A rib is needed for the inner wing of a survey drone, 350 mm from the aircraft's middle, to hold the shape of two 1 mm polycarbonate skins. The section here has a 321 mm chord and is about 51 mm thick. Measured from its leading edge, a carbon tube, 50 mm long in section and 30 mm high, has its centre at 104 mm, 13 mm above the chord line; a 3 mm rear spar crosses at 246 mm and is notched 6 mm from below. A strip behind the leading edge backs the skins' seam.

The shell is fixed to the tube 202 mm inboard and must be free to grow along it between −20 and 55 °C. Power plugs, 15.5 × 8.2 mm, are drawn through near 226 mm, and two 3 mm hoses also pass. In a 3 g turn the rib hands about 34 N from the skins to the tube. Each aircraft has two, so 100 a year.

The rib has to hold the skins but slide on the tube. I cut it by laser from 3 mm PC-ABS sheet, which grows much like polycarbonate, so the bonds to the skins stay unstressed. The cut edges are sanded bright before they are bonded.

The window for the tube has 0.15 mm of play all round. Over 40 K, from a bond at 20 °C down to −20 °C, the shell moves about 0.55 mm here, and the rib goes with it.

A slot from above, 3.2 mm wide, takes the rear spar and leaves a 6 mm bridge under it. Ahead of the spar a 24 mm long, 18 mm high slot passes the plugs. Three round holes, about 32, 26 and 18 mm, save mass and leave some 7 mm of rim; the hoses use one of them. The nose is notched for the seam strip.

Above the plugs' slot only about 2.5 mm remains, and below it about 3 mm, but little load passes there. The place to check is under the tube's rear edge, about 4.5 mm. Even if the whole bridge were so thin, 34 N × 50 / 8 over 3 × 4.5² / 6 mm³ would be 21 MPa.

The part in CadQuery (millimetres):

```python
"""Middle rib, drawn flat: x runs aft and y up. The wing's leading edge lies at x = -126 and its chord line at y = 363."""

import math
import cadquery as cq

SKIN = 1.0
BOND = 0.19  # adhesive between a skin and what lies under it
LINER = SKIN + BOND
FIT = 0.1  # play of a bonded slot or socket, each side
PLAY = 0.15
STRIP = 1.2
WEB = 3
EDGE = 1.4  # half the thickness of the wing's trailing edge
ROOT_X, KINK_X, TRAIL_Y, CHORD_Z = 148, 475, 195, 363
WING = [(-146, 48, 14), (-114, 35, 12)]  # leading edge, height and depth at the root and at the kink
FRAME_Y, REAR_SPAR_Y = -47.5, 120  # the main frame's rear face
TUBE, TUBE_R, TUBE_Z = (1000, 50, 30), 3.5, 376
TUBE_Y = FRAME_Y + FIT + TUBE[1] / 2
RIB_X = 350
NOSE_LAP = (4.5, 11)
RIB_BRIDGE = 6  # what is left of a rib under each spar
RIB_RIM = 7
RIB_HOLE_Y, LOOM_Y, LOOM_SLOT = (-80, 28, 66), 100, 24  # lightening holes; the wing's cable way, which an XT60 plug passes


def four_digit(s):
    """Thickness of a NACA four-digit section along its chord, 1 at its thickest."""
    return 2.969 * math.sqrt(s) - 1.26 * s - 3.516 * s ** 2 + 2.843 * s ** 3 - 1.036 * s ** 4


def flat_bottom(s):
    """Depth of the wing's underside along its chord, 1 at its deepest."""
    return 4.2 * math.sqrt(s) * (1 - s) ** 3


def wing_at(x):
    share = (x - ROOT_X) / (KINK_X - ROOT_X)
    return [u + (v - u) * share for u, v in zip(*WING)]


def wing_flank(x, side, wall, end):
    """Points of the wing's top (side 1) or bottom (-1), from its nose to `end`, `wall` inside the surface."""
    nose, up, down = wing_at(x)
    height, shape = (up, four_digit) if side > 0 else (down, flat_bottom)
    chord, points = TRAIL_Y - nose, []
    last = (end - nose) / chord
    rise = lambda s: height * shape(s) + EDGE * s
    for k in range(15):
        s = last * (k / 14) ** 2
        lean = math.atan2(rise(s + 1e-6) - rise(s), 1e-6 * chord) if k else math.pi / 2
        back, drop = (wall * math.sin(lean), wall * math.cos(lean)) if k < 14 else (0, wall / math.cos(lean))
        points.append((nose + chord * s + back, CHORD_Z + side * (rise(s) - drop)))
    return points


def wing_z(x, y, side, wall=0):
    return wing_flank(x, side, wall, y)[-1][1]


def rib_hole(x, y):
    """Height and size of a rib's round hole at y."""
    low, high = (wing_z(x, y, side, LINER) for side in (-1, 1))
    return (low + high) / 2, round(high - low - (2 * RIB_RIM if y != LOOM_Y else RIB_RIM))


def nose_notch(x, grow):
    """The notch for the nose strip."""
    nose = wing_at(x)[0]
    (upper, lower), (over, under) = (
        [wing_flank(x, side, wall, nose + reach + 2 * grow)[:-1] for side, reach in zip((1, -1), NOSE_LAP)]
        for wall in (LINER - 4 * grow, LINER + STRIP + grow)
    )
    steps = list(range(14))
    return (
        cq.Workplane("XY")
        .spline(upper, parameters=steps)
        .lineTo(*over[-1])
        .spline(over[::-1], parameters=steps)
        .spline(under, parameters=steps)
        .lineTo(*lower[-1])
        .spline(lower[::-1], parameters=steps)
        .close()
        .extrude(WEB)
    )


top, bottom = (wing_flank(RIB_X + WEB / 2, side, LINER, TRAIL_Y - 20) for side in (1, -1))
steps = list(range(15))
rib = (
    cq.Workplane("XY")
    .spline(top, parameters=steps)
    .lineTo(*bottom[-1])
    .spline(bottom[::-1], parameters=steps)
    .close()
    .extrude(WEB)
)

# rear spar's slot, open at the top; the square-cut spar clears the skin with both its faces
spar_z = max(wing_z(RIB_X, REAR_SPAR_Y + way * WEB / 2, -1, LINER) for way in (1, -1))
rib = (
    rib.moveTo(REAR_SPAR_Y, spar_z + RIB_BRIDGE)
    .rect(WEB + 2 * FIT, 80, centered=(True, False))
    .cutBlind(WEB)
)

tube = (
    cq.Workplane("XY", origin=(TUBE_Y, TUBE_Z, WEB / 2))
    .box(TUBE[1] + 2 * PLAY, TUBE[2] + 2 * PLAY, WEB)
    .edges("|Z")
    .fillet(TUBE_R + PLAY)
)
rib = rib.cut(tube)

for y in RIB_HOLE_Y:
    z, d = rib_hole(RIB_X, y)
    rib = rib.moveTo(y, z).circle(d / 2).cutBlind(WEB)

z, d = rib_hole(RIB_X, LOOM_Y)
rib = rib.moveTo(LOOM_Y, z).slot2D(LOOM_SLOT, d).cutBlind(WEB)

result = rib.cut(nose_notch(RIB_X + WEB / 2, PLAY))
```
